The cover over a small air-cooled engine keeps hands off hot parts and guides the cooling air. Sizes in mm: forward, back and out from the cylinder's axis, up from the crankshaft.

- Fan housing: front face 64 forward, with M5 threads 46 to each side, 56 up. Air rises from its open top, 36 to 64 forward, 63 up. The fan's own cover lies on the front face, up to 46.
- That air must pass the fins (32 forward and back, 44 to each side, up to 106) and leave at the rear. A baffle gasket on the carburettor side and a heat shield on the muffler side wall the fins in: 46 out, 31 forward and back, up to 112.
- Rear crankcase: a ledge 42 up, 25 to each side, ending 60 back.
- Muffler side: muffler out to 99, up to 96; tail pipe leaves rearward at 82 out, 23 up.
- Carburettor side: body 45 wide, 37 to 69 up, passes out through the cover. Its cable adjuster reaches 35 forward, 77 up. The plug lead and the stop wires cross to this side from the fan housing, 46 to 48 forward, 68 to 76 up.
- Spark plug: seat 109 up and 5 toward the carburettor, leaning 25° to that side. A 26 x 50 surround sits square to it, 32 above the seat, centred 13 from the plug's axis toward the carburettor.
- 40,000 a year.

Glass-filled nylon (PA6-GF30) suits a warm, knocked-about shell, and injection moulding lets the air guides come with it. Walls are 2.5 mm, thickened to 4 under the two front screws. The rear wall rests on the crankcase's ledge, so the back needs no fasteners.

Inside, two walls lead the fan's air to the cylinder, and two more close the space above the fins; without them air would take the easy way over the top. It leaves through eight rear slots of 6 x 44, about 2,050 mm² in all. Six more slots over the muffler let its heat rise out.

The roof has a flat square to the plug for the surround. Its opening is cut straight up, 26 x 45 in plan, so the mould needs no slanted slide there. Front and rear openings are formed by slides. The rim is cut away for carburettor, fan housing and tail pipe. How warm the nylon gets beside the muffler must be measured.

By itself, the cover does not keep hands off the muffler from behind: the cut-out for the 12 mm tail pipe leaves a gap about 50 wide and 54 high, and the muffler lies only about 30 mm inside it. A 1 mm stainless steel plate must therefore close this gap on every machine. It is a piece of its own, asked of the muffler's designer: 52 wide and 66 high, from 52 to 104 out, which clears the starter, and from 10 below the crankshaft to 56 up, with a 16 mm hole centred on the pipe. The plate slides over the pipe from behind once the cover is on, and comes off before it.

Three M4 screws hold the plate, through 5.5 mm holes in the rear wall: two above the gap, and one in a tab at its lower outer corner. Held only above, the plate would hang 60 mm free and shake at 225 Hz or less, which twice the engine's speed meets by 6,750 rpm. The screws turn into steel clip nuts, pushed onto the rim before the cover goes on, as 2.5 mm of nylon is too thin for a thread. The nylon's warmth is measured with the plate on, and so is the plate's own: bare steel so near the muffler may itself burn a hand.

CAD program (FreeCAD, mm):

```python
"""Top cover."""

import math

import FreeCAD as App
import Part
from FreeCAD import Vector

WALL = 2.5
PLATE_Z = 33
FAN_Z = 64
COVER_SCREWS = [(46, 56), (-46, 56)]
PORT_Y = 46
PLUG_TILT = 25
PLUG = App.Placement(Vector(0, 0, 98), App.Rotation(Vector(1, 0, 0), PLUG_TILT)) * App.Placement(Vector(0, 0, 12), App.Rotation())  # seat of the M14 x 1.25 spark plug
FAN_COVER_TOP = 46
COVER_FRONT, COVER_REAR, COVER_RIM, COVER_REST, FACET = -42, 58, 44, 42.1, 32  # FACET: above the plug's seat
PLUG_OVAL, PLUG_OVAL_Y = (26, 50), -13
SHROUD_X, SHROUD_TOP = 31, 112  # baffle gasket and heat shield lead the cooling air along the fins
PIPE_PLATE_SCREWS = [(60, 50), (94, 50), (99, -4)]  # M4, for the steel plate that closes the gap round the tail pipe

PLANES = {"YZ": (Vector(1, 1, 1), 120), "XZ": (Vector(1, 0, 0), 90)}  # axis and angle that turn the XY plane there


def outline(*points, inset=0):
    """A face through (x, y) or (x, y, corner radius); the inset draws a convex one in on all sides."""
    corners = [Vector(p[0], p[1], 0) for p in points]
    ends, arcs = [], []
    for i, p in enumerate(points):
        to_last = (corners[i - 1] - corners[i]).normalize()
        to_next = (corners[(i + 1) % len(corners)] - corners[i]).normalize()
        inward = (to_last + to_next).normalize()
        half = to_last.getAngle(to_next) / 2
        at = corners[i] + inward * (inset / math.sin(half))
        if len(p) == 3:
            r = p[2] - inset
            start = at + to_last * (r / math.tan(half))
            end = at + to_next * (r / math.tan(half))
            middle = at + inward * (r / math.sin(half) - r)
            ends.append((start, end))
            arcs.append([Part.Arc(start, middle, end).toShape()])
        else:
            ends.append((at, at))
            arcs.append([])
    edges = []
    for i in range(len(points)):
        edges.append(Part.LineSegment(ends[i - 1][1], ends[i][0]).toShape())
        edges += arcs[i]
    return Part.Face(Part.Wire(edges))


def slot(length, width):
    """A face with round ends, its length along y."""
    r = width / 2
    h = length / 2 - r
    return Part.Face(Part.Wire([
        Part.LineSegment(Vector(r, -h, 0), Vector(r, h, 0)).toShape(),
        Part.Arc(Vector(r, h, 0), Vector(0, h + r, 0), Vector(-r, h, 0)).toShape(),
        Part.LineSegment(Vector(-r, h, 0), Vector(-r, -h, 0)).toShape(),
        Part.Arc(Vector(-r, -h, 0), Vector(0, -h - r, 0), Vector(r, -h, 0)).toShape(),
    ]))


def slab(plane, face, z0, z1, end=None):
    """The face at z0 above the plane, extruded to z1; it narrows to the end face, if any, on its way."""
    if end is None:
        solid = face.translated(Vector(0, 0, z0)).extrude(Vector(0, 0, z1 - z0))
    else:
        wires = [face.OuterWire.translated(Vector(0, 0, z0)), end.OuterWire.translated(Vector(0, 0, z1))]
        solid = Part.makeLoft(wires, True, True)
    axis, angle = PLANES[plane]
    return solid.rotated(Vector(0, 0, 0), axis, angle)


def facet_point(y):
    """The height at y of the cover's flat, which lies square to the plug."""
    at = PLUG.multVec(Vector(0, 0, FACET))
    return y, at.z + (y - at.y) * math.tan(math.radians(PLUG_TILT))


def hood(section, front, rear, edge, inset):
    """A section across the engine, closed by drafted ends with a radius; the ends pass through front and rear at the screws' height."""
    x0, x1, lean = front + inset, rear - inset, 0.011 * 100
    profile = [(x0 - lean, -41), (x1 + lean, -41), (x1 - lean, 159), (x0 + lean, 159), (x0 - lean, -41)]
    ends = Part.Face(Part.makePolygon([Vector(x, -130, z) for x, z in profile])).extrude(Vector(0, 260, 0))
    block = slab("YZ", section, -99, 99).common(ends).Solids[0]
    faces = sorted(block.Faces, key=lambda f: f.CenterOfMass.x)
    edges = faces[0].Edges + faces[-1].Edges
    bottom = min(e.CenterOfMass.z for e in edges)
    return block.makeFillet(edge - inset, [e for e in edges if e.CenterOfMass.z > bottom + 0.01])


def cover_body(inset=0):
    main = outline((113, -40), (109, 78, 70), (76, 138, 45), (*facet_point(5), 50), (*facet_point(-70), 12), (-106, -40), inset=inset)
    bulge = outline((72, -40), (54, 110, 45), (-8, 135, 55), (-67, 110, 45), (-95, -40), inset=inset)
    return hood(main, COVER_FRONT, COVER_REAR, 7, inset).fuse(hood(bulge, -FAN_Z - WALL, -20, 6, inset))


def cover_openings():
    """What the rim leaves free: the crankcase, on whose rear half it rests, the tail pipe, the fan housing, the carburettor."""
    rest = [(-27, COVER_RIM), (-25, COVER_REST), (25, COVER_REST), (27, COVER_RIM)]
    return [
        slab("YZ", outline((-130, COVER_RIM), (86, COVER_RIM), (88, -10), (130, -10), (130, -60), (-130, -60)), -99, 40),
        slab("YZ", outline((-130, COVER_RIM), *rest, (101, COVER_RIM), (102, 10), (93, 3), (93, -10), (130, -10), (130, -60), (-130, -60)), 30, 99),  # leaves a tab for the plate's lowest screw
        slab("YZ", outline((46.5, 64), (58, 54), (68, 40), (-68, 40), (-58, 54), (-46.5, 64)), -FAN_Z, -PLATE_Z + 1),
        Part.makeBox(99 - FAN_Z, 170, 20, Vector(-99, -85, FAN_COVER_TOP - 19.5)),
        slab("XZ", outline((25, 86, 6), (27, 30), (-37.5, 30), (-36.5, 86, 6)), 60, 120),
    ]


def baffle_pair(places, w, h, z0, z1=150, draft=0.55):
    """Two upright walls, w by h at z0 and wider by the draft at z1."""
    flare = (z1 - z0) * math.tan(math.radians(draft))
    wall = Part.makeWedge(
        -w / 2, z0, -h / 2, -h / 2 - flare, -w / 2 - flare,
        w / 2, z1, h / 2, h / 2 + flare, w / 2 + flare,
    ).rotated(Vector(0, 0, 0), Vector(1, 0, 0), 90)
    first, second = [wall.translated(Vector(x, y, 0)) for x, y in places]
    return first.fuse(second)


def cover_baffles():
    """Two walls lead the fan's air to the cylinder, and two more keep it from passing over the fins."""
    x, y = SHROUD_X + 3, PORT_Y + 0.5
    walls = baffle_pair([(-(FAN_Z + 1 + x) / 2, s * y) for s in (1, -1)], FAN_Z + 2 - x, 1.5, FAN_Z + 0.5)
    cross_walls = baffle_pair([(s * x, 0) for s in (1, -1)], 1.6, 2 * y + 4, SHROUD_TOP - 3)
    notch = slab("XZ", outline((-54, 60), (-41, 60), (-42, 80, 4), (-53, 80, 4)), 40, 55)  # for the plug lead and the stop wires
    return walls.cut(notch).fuse(cross_walls).common(cover_body(WALL / 2))


def cover_louvres():
    """The cooling air leaves through the rear wall."""
    narrowing = 2 * 5 * math.tan(math.radians(1))
    louvre = slab("YZ", slot(44, 6), COVER_REAR + 1, COVER_REAR - 4, slot(44 - narrowing, 6 - narrowing))
    return [louvre.translated(Vector(0, 10 * i - 35, 84)) for i in range(8)]


def cover_pads():
    pads = []
    for y, z in COVER_SCREWS:
        points = [(y - 7, 47), (y + 7, 47), (y + 6.5, z + 6.5, 6), (y - 6.5, z + 6.5, 6)]
        end = outline(*points, inset=3 * math.tan(math.radians(2)))
        pads.append(slab("YZ", outline(*points), -FAN_Z - 1, -FAN_Z - 4, end))
    return pads


def cover_screw_holes():
    r = 5.5 / 2
    return [
        Part.makeCone(r + 6 * math.tan(math.radians(1)), r, 6, Vector(-FAN_Z - 5, y, z), Vector(1, 0, 0))
        for y, z in COVER_SCREWS
    ]


def pipe_plate_holes():
    """Their play lets the plate be centred round the tail pipe."""
    r = 5.5 / 2
    return [
        Part.makeCone(r, r - 5 * math.tan(math.radians(1)), 5, Vector(COVER_REAR + 1, y, z), Vector(-1, 0, 0))
        for y, z in PIPE_PLATE_SCREWS
    ]


cover = cover_body()
for pad in cover_pads():
    cover = cover.fuse(pad)
cover = cover.cut(cover_body(WALL))
for space in cover_openings():
    cover = cover.cut(space)
for hole in cover_screw_holes() + pipe_plate_holes() + cover_louvres():
    cover = cover.cut(hole)
cover = cover.fuse(cover_baffles())

opening = PLUG.multVec(Vector(0, PLUG_OVAL_Y, FACET - WALL / 2))
oval_length = PLUG_OVAL[1] * math.cos(math.radians(PLUG_TILT))
plug_opening = Part.makeBox(PLUG_OVAL[0], oval_length, 60, Vector(-PLUG_OVAL[0] / 2, opening.y - oval_length / 2, 100))  # upright, along the mould's pull
plug_opening = plug_opening.makeFillet(11, [e for e in plug_opening.Edges if e.BoundBox.ZLength > 1])
cover = cover.cut(plug_opening)

vent = slot(18, 5).extrude(Vector(0, 0, 40))
for i in range(6):  # vents over the muffler
    cover = cover.cut(vent.translated(Vector(6 + 10 * i - 25, 56, 120)))

result = cover.removeSplitter()
Part.show(result)
```
